- The swinging part of a robot's wrist: it carries the tool plate and turns it 90°, from upright to facing down. 300 a year.
- Datum: the wrist's axis, with the tool upright; "front" is the tool's side.
- It swings in a fork 60 wide, on a 12 mm pin that must turn with it. The fork's bridge is 43 above the axis. Two air fittings, 12 across and 10 at their lower end, hang from it down to 24 above the axis, 41.5 behind and 10 to each side.
- The tool plate lies 22 in front. Its screws are M6: one 24 above the axis and 22 to one side, the other 15 below and 22 to the other.
- A cylinder's rod comes from above. Its eye, 12.4 wide and 18 across, takes an 8 mm pin 21.2 behind and 21.2 below the axis. Force: up to 730 N.
- Stops: upright, a bolt head 13 in front and 35 above; turned, one 21.2 behind, 30.2 above and 21 to the side.
- Load: 12.1 N·m from the tool.

Tool face, two pins and two stop faces must agree closely, so the flap is milled from one block of 6061-T6, then tumbled and anodised. It is 59 wide, which leaves 0.5 mm each side in the fork.

The 12 mm and 8 mm holes are reamed in one set-up to keep the pins parallel. The rod-eye slot, 13 wide and 20 deep, is cut afterwards so that the reamer doesn't break into it. The slot leaves 2 mm in front of the eye. The 8 mm hole is a press fit. An M5 thread from the front takes a set screw that locks the flap to the 12 mm pin.

The top lies 35 above the axis and the back 30.2 behind it, so each meets its stop squarely. A full corner between them would swing at a radius of 46 and hit the bridge at 43. The back therefore slopes away towards the top. The lower back corner is rounded by 8 mm, so it swings at 41.4 and passes the air fittings, which begin at 43.7.

Stress is low: 730 N on an 8 mm pin, 55 long, over 42 mm of flap is 2.2 MPa.

The part in build123d (millimetres):

```python
"""Wrist flap, drawn with the tool upright.

The wrist's axis runs along x, at y = -25 and z = -65. The tool's side, the brief's "front", looks towards -y, which is BACK here.
"""

import math
from collections import namedtuple
from build123d import *

UP = (0, 0, 1)
NOSE = (1, 0, 0)
FRONT = (0, 1, 0)
BACK = (0, -1, 0)
Screws = namedtuple("Screws", "code way spots")  # the way their heads look, and where they bear


def about(middle, half):
    return middle - half, middle + half


def facing(point, way, across=None):
    """The place at a point whose z looks that way."""
    return Location(Plane(point, x_dir=across, z_dir=way))


PITCH = {3: 0.5, 4: 0.7, 5: 0.8, 6: 1, 8: 1.25, 10: 1.5, 12: 1.75, 14: 1.5}  # all coarse but M14
LEAD_IN = 0.5
WRIST_BEARING = (12, 15.8, 24, 6)
PRESS = 0.03
PIVOT = (-25, -65)
CRANK_R = 30
CRANK = (PIVOT[0] + CRANK_R * math.cos(math.radians(45)), PIVOT[1] - CRANK_R * math.sin(math.radians(45)))
CYLINDER_PIN = (8, 55)
FLAP_HALF, FLAP_Y, FLAP_Z, FLAP_SLOT = 29.5, -47, (-30, -98), (13, 20)
TOOL_T = 8
TOOL_SCREWS = Screws("ISO10642 M6x20", BACK, [(22, FLAP_Y - TOOL_T, -41), (-22, FLAP_Y - TOOL_T, -80)])
CUT = Mode.SUBTRACT
FAR = (-3000, 3000)


def outline(corners):
    """A sketch through corners (u, v) or (u, v, radius)."""
    with BuildSketch() as sketch:
        Polygon(*[corner[:2] for corner in corners], align=None)
        for u, v, radius in (corner for corner in corners if len(corner) == 3):
            fillet(sketch.vertices().sort_by_distance((u, v, 0))[0], radius)
    return sketch.sketch


def pad(axis, shape, span, mode=Mode.ADD):
    """Extrudes corners or a sketch along an axis; they lie in (y, z), (x, z) or (x, y)."""
    plane, way = {"x": (Plane.YZ.offset(span[0]), NOSE), "y": (Plane.XZ.offset(-span[0]), FRONT), "z": (Plane.XY.offset(span[0]), UP)}[axis]
    extrude(plane * (outline(shape) if isinstance(shape, list) else shape), amount=span[1] - span[0], dir=way, mode=mode)


def block(x, y, z, mode=Mode.ADD):
    with Locations((x[0], y[0], z[0])):
        Box(x[1] - x[0], y[1] - y[0], z[1] - z[0], align=Align.MIN, mode=mode)


def along(axis, spot, at):
    """The place on a line along an axis, through a spot as pad takes it."""
    u, v = spot
    return {"x": facing((at, u, v), NOSE, FRONT), "y": facing((u, at, v), FRONT, NOSE), "z": Pos(u, v, at)}[axis]


def rods(axis, spots, d, span, mode=Mode.ADD):
    with Locations(*[along(axis, spot, sum(span) / 2) for spot in spots]):
        Cylinder(d / 2, span[1] - span[0], mode=mode)


def turn(profile, mode=Mode.ADD):
    """Revolves corners (radius, z) about z."""
    revolve(Plane.XZ * outline(profile), Axis.Z, mode=mode)


def sink(places, profile):
    """Cuts a hole at each place; profile: (diameter, depth) down its -z."""
    with BuildPart() as tool:
        turn([(0, -profile[0][1]), *[(d / 2, -depth) for d, depth in profile], (0, -profile[-1][1])])
    with Locations(*places):
        add(tool.part, mode=CUT)


def seat(places, d, depth):
    """A reamed or bored seat with its lead-in."""
    sink(places, [(d + 2 * LEAD_IN, 0), (d, LEAD_IN), (d, depth)])


def sizes(code):
    """Standard, thread and length of a screw."""
    standard, size = code.split(" M")
    return standard, *map(int, size.split("x"))


def seats(screws, places=(Location(),)):
    return [place * facing(spot, screws.way) for place in places for spot in screws.spots]


def tap(screws, start, wall=0, places=(Location(),)):
    """Tapped holes that begin so far under the heads: through a wall, or blind with room for tap and drill."""
    _, d, length = sizes(screws.code)
    pitch = PITCH[d]
    end = math.ceil(length + 1.5 * pitch)
    rest = [(d, start + wall)] if wall else [(d, end), (d - pitch, end), (d - pitch, end + math.ceil(2 * pitch))]
    sink(seats(screws, places), [(d, start)] + rest)


(top, bottom), back = FLAP_Z, CRANK[0] + 9
with BuildPart() as flap:
    pad("x", [(FLAP_Y, top, 1), (FLAP_Y, bottom, 1), (back, bottom, 8), (back, CRANK[1] + 7, 8), (PIVOT[0] - 6, top, 2)], about(0, FLAP_HALF))
    block(about(0, FLAP_SLOT[0] / 2), (back - FLAP_SLOT[1], back), FAR, CUT)
    seat([facing((FLAP_HALF, *PIVOT), NOSE)], WRIST_BEARING[0], 2 * FLAP_HALF)
    seat([facing((FLAP_HALF, *CRANK), NOSE)], CYLINDER_PIN[0] - PRESS, 2 * FLAP_HALF)
    rods("y", [(0, PIVOT[1])], 5, (FLAP_Y, PIVOT[0]), CUT)  # M5
    tap(TOOL_SCREWS, TOOL_T)

result = flap.part
```
